Grip is what moves and steers our robot vacuum, and it all comes from the two tyres that you are to design.

Datum is the wheel's centre. The plastic rim is slightly crowned: 24 mm across in the middle, 23.7 at the edges, 9.2 mm wide, with no flanges. The fitted wheel should roll at 30 mm across, within 1 mm. Inboard, the turret's flank is 6 mm from the centre. Above, a roof lies 17 mm over the axle. Outboard, a round wall of radius 31 mm stands about an upright axis 18 mm inboard.

Each tyre carries 1.1 N. It pushes with up to 0.7 N and then slips, which happens every time the robot meets a wall. Smooth, dusty floors; no marks on them. Fitting must need no glue. 400,000 a year.

Natural rubber grips smooth floors and stands the repeated slipping. Carbon black would rub off on the floor as it slips, so the filler must be silica, and the antioxidant a non-staining one. The tyre is pressed in a mould that parts at the tread's edge, so the middle of the tread has no flash.

As moulded it is 30 mm across, and about 30.8 once it is stretched on. It is 10 mm wide, which leaves 1 mm to the turret's flank. The bore is 23.1 mm, so it stretches 3.9 % onto the 24 mm rim. The crown does not centre it, since a stretched ring would rather slide off a crown than climb it; the tyre must be set in the middle when it is fitted, and friction keeps it there. At a modulus of 2 MPa and 27 mm² of section under a groove, the hoop pulls with 2.1 N. That presses on the rim with 2π × 2.1 = 13 N in all. At friction 0.5 it holds 6.6 N. The 0.7 N of push at the tread comes to 0.7 × 15.4 / 12 = 0.9 N at the rim, and the crown's slope of 0.15 in 4.6 mm pushes sideways with 0.4 N at most, so no glue is needed.

The tread has 32 cross grooves, 0.9 mm wide and 0.6 deep, which give dust somewhere to go and leave edges that bite. The shoulders are rounded to 2 mm, so they scuff less when the turret swings on the spot.

The part in build123d (millimetres):

```python
"""Drive tyre. The origin is the wheel's centre; the tyre lies flat, with the axle along z."""

from build123d import *

WHEEL_D = 30
WHEEL_W = 10
TYRE_T, TYRE_STRETCH = 3, 0.9
CUT = Mode.SUBTRACT


def turned(points, mode=Mode.ADD, rounds=()):
    """A section of (radius, height) points revolved about z; rounds gives (point, radius)."""
    with BuildSketch(Plane.XZ) as section:
        Polygon(*points, align=None)
        for point, radius in rounds:
            fillet(section.vertices().sort_by_distance(point)[0], radius)
    revolve(section.sketch, Axis.Z, mode=mode)


d = WHEEL_D
width = WHEEL_W
ribs = 32

r, half, bore = d / 2, width / 2, d / 2 - TYRE_T - TYRE_STRETCH / 2
with BuildPart() as body:
    turned([(bore, -half), (r, -half), (r, half), (bore, half)], rounds=[((r, -half), 2), ((r, half), 2)])
    with PolarLocations(r, ribs, 180 / ribs):
        Box(1.2, 0.9, width + 1, mode=CUT)

result = body.part
```
